Design the end fitting of a drone arm's folding half. Measure from the face where it meets the fixed half, a ring about 40 to 49 mm in diameter.

- A hand-turned sleeve pulls the two together. Its right-handed square thread has 4 mm pitch, 50.2 mm crest and 53 mm root diameter, and reaches 10 mm past the face.
- A hinge collar of 46 mm bore clamps on from 11 to 29 mm.
- A hinge link 10 mm thick, on one side, reaches 19.5 mm past the face inside the collar's bore.
- The arm tube, 39.9 mm outside and 37 inside, starts at 17 mm, with 3.2 mm cross holes at 43 mm.
- Power leads in a 13 mm conduit slide through as the arm folds.

A rotor 350 mm out lifts with up to 190 N, so the joint sees 66 N m. It is locked and unlocked daily in dust and spray. 1,600 a year.

Nearly everything is round, so I turn it from 6061-T6 hollow bar, 58 mm long.

The front 11 mm carries the thread, 52.6 mm over its crests and 49.8 at its roots. That leaves 0.2 mm of radial room to the sleeve, enough for grit and a coat of anodising, which bare aluminium threads need against galling. Where the thread thins out at either end, a quarter turn is milled away to leave a blunt start that can't cross or cut fingers.

Behind it the outside drops to 46 mm for the collar. The tube's seat is 40.1 mm, which leaves 0.1 mm all round for adhesive over 41 mm of length, and M3 cross screws back up the bond. The tube stops on a shoulder whose 37 mm bore matches its own, so the conduit meets no step. The bore's mouth is rounded to 2 mm. A slot 10.4 mm wide and 20 long clears the link.

CAD program (CadQuery, mm):

```python
"""Outer socket."""

import math

import cadquery as cq

SOCKET_D, SOCKET_BORE, SOCKET_FLANGE_D = 46, 40.1, 49.8
FOLD_THREAD_D = 52.6
FOLD_PITCH = 4
FOLD_GROOVE = 2.15
MOUTH_R = 2
OUTER_L, OUTER_THREAD_L, OUTER_STOP, OUTER_SCREW = 58, 11, 17, 43
OUTER_OUTSIDE = [(25.8, 0), (FOLD_THREAD_D / 2, 0.5), (FOLD_THREAD_D / 2, OUTER_THREAD_L), (SOCKET_D / 2, OUTER_THREAD_L),
                 (SOCKET_D / 2, OUTER_L - 0.5), (22.5, OUTER_L)]
OUTER_INSIDE = [(18.5, 0), (18.5, OUTER_STOP), (SOCKET_BORE / 2, OUTER_STOP), (SOCKET_BORE / 2, OUTER_L - 0.7), (20.75, OUTER_L)]
OUTER_GROOVE_Z = -FOLD_PITCH  # the lower flank of each thread's groove where it starts, on +x
BLUNT_ANGLE, BLUNT_D, BLUNT_W, BLUNT_SINK = 90, 20, 3, 0.1  # where a thread thins out against a face it is cut back to a blunt start, 1 thick
FORK_GAP = 10.4
FORK_NOTCH = 9
CROSS_SCREW = 3


def thread_groove(inner, outer, start, turns):
    """The groove of the right-handed square thread, turn by turn."""
    helix = cq.Wire.makeHelix(FOLD_PITCH, FOLD_PITCH, inner, cq.Vector(0, 0, start))
    turn = (
        cq.Workplane("XZ")
        .polyline([(inner, start), (outer, start), (outer, start + FOLD_GROOVE), (inner, start + FOLD_GROOVE)])
        .close()
        .sweep(helix, isFrenet=True, transition="transformed")
    )
    return [turn.translate((0, 0, k * FOLD_PITCH)) for k in range(turns)]


def thread_tip(groove_z, face_z, way):
    """The height and angle at which a thread that lies above (1) or below (-1) a face thins out to nothing, and the angle from there to its blunt start."""
    return face_z, 360 * (face_z - groove_z - (way < 0) * FOLD_GROOVE) / FOLD_PITCH % 360, way * BLUNT_ANGLE


def blunt_start(radius, z, angle, turn):
    """The room that a disc sweeps along the thin end of a thread, with its centre at radius."""
    first, last = sorted((math.radians(angle), math.radians(angle + turn)))

    def at(a, out=0, along=0):
        r = radius + out
        return r * math.cos(a) - along * math.sin(a), r * math.sin(a) + along * math.cos(a)

    half = BLUNT_D / 2
    middle = (first + last) / 2
    return (
        cq.Workplane("XY", origin=(0, 0, z))
        .moveTo(*at(first, half))
        .threePointArc(at(middle, half), at(last, half))
        .threePointArc(at(last, along=half), at(last, -half))
        .threePointArc(at(middle, -half), at(first, -half))
        .threePointArc(at(first, along=-half), at(first, half))
        .close()
        .extrude(BLUNT_W / 2, both=True)
    )


OUTER_TIPS = [thread_tip(OUTER_GROOVE_Z, 0, 1), thread_tip(OUTER_GROOVE_Z, OUTER_THREAD_L, -1)]
OUTER_BLUNT_R = SOCKET_FLANGE_D / 2 - BLUNT_SINK

socket = (
    cq.Workplane("XZ")
    .polyline([*OUTER_OUTSIDE, *reversed(OUTER_INSIDE)])
    .close()
    .revolve(360, (0, 0, 0), (0, 1, 0))
)
socket = socket.faces("<Z").edges(cq.selectors.RadiusNthSelector(0)).fillet(MOUTH_R)
for turn in thread_groove(SOCKET_FLANGE_D / 2, FOLD_THREAD_D / 2 + 0.5, OUTER_GROOVE_Z, 4):
    socket = socket.cut(turn)
for tip in OUTER_TIPS:
    socket = socket.cut(blunt_start(OUTER_BLUNT_R + BLUNT_D / 2, *tip))
fork = (
    cq.Workplane("XY")
    .box(SOCKET_D, FORK_GAP, OUTER_THREAD_L + FORK_NOTCH, centered=(False, True, False))
    .translate((-SOCKET_D, 0, 0))
)
cross_hole = cq.Workplane("YZ").center(0, OUTER_SCREW).circle(CROSS_SCREW / 2).extrude(SOCKET_D, both=True)

result = socket.cut(fork).cut(cross_hole)
```
